- One of two arms that carry a robot's nodding head on its neck. The same part must serve left and right, turned half round.
- Datum: nodding axis where it crosses the neck's axis; x outward, y fore and aft.
- Neck flange: 59 mm below, M3 threads at x 8, y ±13. Cables rise through the middle and need 20 mm. Other parts stand on the flange beyond y ±19.
- Pivot: 8 mm shaft. The arm's outer face is at x 22. On one side 22 mm friction washers grip the arm with 600 N.
- Stop pin: 6 mm, 19 mm from the axis, swings 20 degrees either side of upright. It must run free, then stop within 3 degrees.
- Spring post: 4 mm, pressed in, 32 up and 6 behind the axis, on one arm.
- Load: 114 N down, 92 mm ahead of the axis, shared by two arms.
- 2,000 a year.

Friction washers and a stop pin both work on this arm, so it is 3 mm steel and not aluminium. It is laser-cut and folded once, with a 26 mm wide web and a foot turned inward.

Everything that differs between left and right is made symmetrical. The pin's slot is centred above the axis, and there are two spring post holes, at y +6 and −6.

The slot is 6.8 wide and reaches 21 degrees each way. With its 0.4 mm of play the pin stops at about 22.

The foot is cut out round the 20 mm cable way and ends at y ±18. Each arm takes 114 × 92 / 2 = 5.2 N m, which pulls on a screw with 5,200 / 26 = 200 N. At 12.5 mm from the web, over half the fold's width, that gives 200 × 12.5 / 19.5 = 128 MPa, well under 235.

The arm is zinc plated, then the pivot hole and both spring post holes are reamed to size; the laser cuts all three 0.2 mm small for this. As cut, a 4 mm hole can stray by 0.1 mm, and the pressed-in post would drop out or not go in.

CAD program (CadQuery, mm):

```python
"""Yoke arm. About the tilt axis; its foot stands on the spindle, beside the cables."""

import math

import cadquery as cq

TILT_Z = 910
TILT_DOWN, TILT_UP = 10, 30
PLATE_T = 3
SPINDLE_TOP = 851
YOKE_HALF, YOKE_ARM, YOKE_CABLE_HOLE = 22, 13, 20
YOKE_SCREWS = [(x, y) for x in (-8, 8) for y in (-13, 13)]
PIVOT_D = 8
STOP_PIN_R = 19
STOP_PIN_D = 6
YOKE_POST = (6, 32)
POST_D = 4
CLEAR = {2: 2.4, 3: 3.4, 3.5: 3.9, 4: 4.5, 5: 5.5, 6: 6.6}  # clearance holes


def ears(x, y, pitch):
    return [(x - pitch, y), (x + pitch, y)]


def swung(r, angle):
    """The point at radius r, swung by the angle from straight up."""
    a = math.radians(angle)
    return (r * math.sin(a), r * math.cos(a))


t, low, flat, half, swing = PLATE_T, SPINDLE_TOP - TILT_Z, YOKE_HALF - 2 * PLATE_T, YOKE_ARM, (TILT_UP + TILT_DOWN) / 2 + 1

foot = (
    cq.Workplane("XY", origin=(0, 0, low))
    .polyline([
        (3, half + 5), (flat - 3, half + 5), (flat - 3, half), (flat, half),
        (flat, -half), (flat - 3, -half), (flat - 3, -half - 5), (3, -half - 5),
    ])
    .close()
    .extrude(t)
    .edges("|Z")
    .filter(lambda e: abs(e.Center().x - (flat - 3)) < 0.1 and abs(abs(e.Center().y) - half) < 0.1)
    .fillet(1.5)
    .edges("|Z and (>Y or <Y)")
    .fillet(2)
)

# A right-angled bend from the foot up into the web
c = math.sqrt(0.5)
bend = (
    cq.Workplane("XZ", origin=(flat, half, low + 2 * t))
    .moveTo(0, -2 * t)
    .threePointArc((2 * t * c, -2 * t * c), (2 * t, 0))
    .lineTo(t, 0)
    .threePointArc((t * c, -t * c), (0, -t))
    .close()
    .extrude(2 * half)
)

web = (
    cq.Workplane("YZ", origin=(YOKE_HALF - t, 0, 0))
    .polyline([
        (half, low + 2 * t), (half, YOKE_POST[1] + 7),
        (-half, YOKE_POST[1] + 7), (-half, low + 2 * t),
    ])
    .close()
    .extrude(t)
    .edges("|X and >Z")
    .fillet(7)
)

cable_hole = cq.Workplane("XY", origin=(0, 0, low)).circle(YOKE_CABLE_HOLE / 2).extrude(t)
screws = cq.Workplane("XY", origin=(0, 0, low)).pushPoints(YOKE_SCREWS).circle(CLEAR[3] / 2).extrude(t)
pivot = cq.Workplane("YZ", origin=(YOKE_HALF - t, 0, 0)).circle(PIVOT_D / 2).extrude(t)
posts = (
    cq.Workplane("YZ", origin=(YOKE_HALF - t, 0, 0))
    .pushPoints(ears(0, YOKE_POST[1], YOKE_POST[0]))
    .circle(POST_D / 2)
    .extrude(t)
)

# the stop pin runs in here
inner = STOP_PIN_R - (STOP_PIN_D + 0.8) / 2
outer = STOP_PIN_R + (STOP_PIN_D + 0.8) / 2
track = (
    cq.Workplane("YZ", origin=(YOKE_HALF - t, 0, 0))
    .moveTo(*swung(outer, -swing))
    .threePointArc((0, outer), swung(outer, swing))
    .tangentArcPoint(swung(inner, swing), relative=False)
    .threePointArc((0, inner), swung(inner, -swing))
    .tangentArcPoint(swung(outer, -swing), relative=False)
    .close()
    .extrude(t)
)

result = (
    foot.union(bend)
    .union(web)
    .cut(cable_hole)
    .cut(screws)
    .cut(pivot)
    .cut(posts)
    .cut(track)
)
```
